Five status lamps in a purge station's sloping console show through light pipes; this part holds the pipes square to the console and keeps each lamp's light away from its neighbours. The polycarbonate pipes are 3.08 mm in diameter and 11 mm long below their heads, stand in a row at 10 mm pitch, and are pushed in by hand from outside through 2.5 mm of plate and sheet, whose loose holes do not guide them. The lamp board lies 10.5 mm behind the sheet's inner face, a switch nut comes within 17 mm of the row on one side and a standoff within 22 mm on the other, and 40 stations a year take one each.

The pipes need a guide, a grip and a light barrier, and one drilled block gives all three. It is black acetal, sawn to 50 mm from 10 × 8 mm bar and drilled in a jig, which suits 40 a year.

- **Grip:** the five holes end in 1 mm of 3 mm bore, 0.08 mm smaller than the pipes. Once pressed in, the pipes' heads outside and the block inside hold each other against the sheet, so the block needs no screws. A 3 mm bore over the full 8 mm would grip too hard for a hand: the fit presses at about 32 MPa, which on 75 mm² and with a friction of 0.2 takes some 480 N a pipe. Each hole is therefore opened to 3.2 mm for 7 mm from the face that meets the sheet. The last 1 mm grips with about 60 N, which a thumb can give, and the pipe stays within 0.5° of square.
- **Depth:** 8 mm guides most of each pipe's length, since the holes in front are loose. Of the 10.5 mm to the board, 2.5 mm stay free behind the block. Each pipe ends 0.5 mm out of it, which leaves 2 mm for its lamp.
- **Light:** at least 6.8 mm of opaque plastic stand between neighbouring holes, and 3.4 mm remain at the sides and ends.

The part in CadQuery (millimetres):

```python
"""Lamp baffle. Holds the light pipes square behind the console's sheet, and keeps each lamp's light from its neighbours."""

import cadquery as cq

LAMP_PITCH, LAMP_D = 10, 3
LAMP_COUNT = 5
BAFFLE = (10, 50)
BAFFLE_T = 8
RELIEF_D, GRIP_L = 3.2, 1  # the holes are wider from the sheet's side, and only their last stretch grips the pipes


result = (
    cq.Workplane("XY")
    .rect(*BAFFLE)
    .extrude(BAFFLE_T)
    .faces(">Z")
    .workplane(origin=(0, 0, BAFFLE_T))
    .rarray(1, LAMP_PITCH, 1, LAMP_COUNT)
    .cboreHole(LAMP_D, RELIEF_D, BAFFLE_T - GRIP_L)
)
```
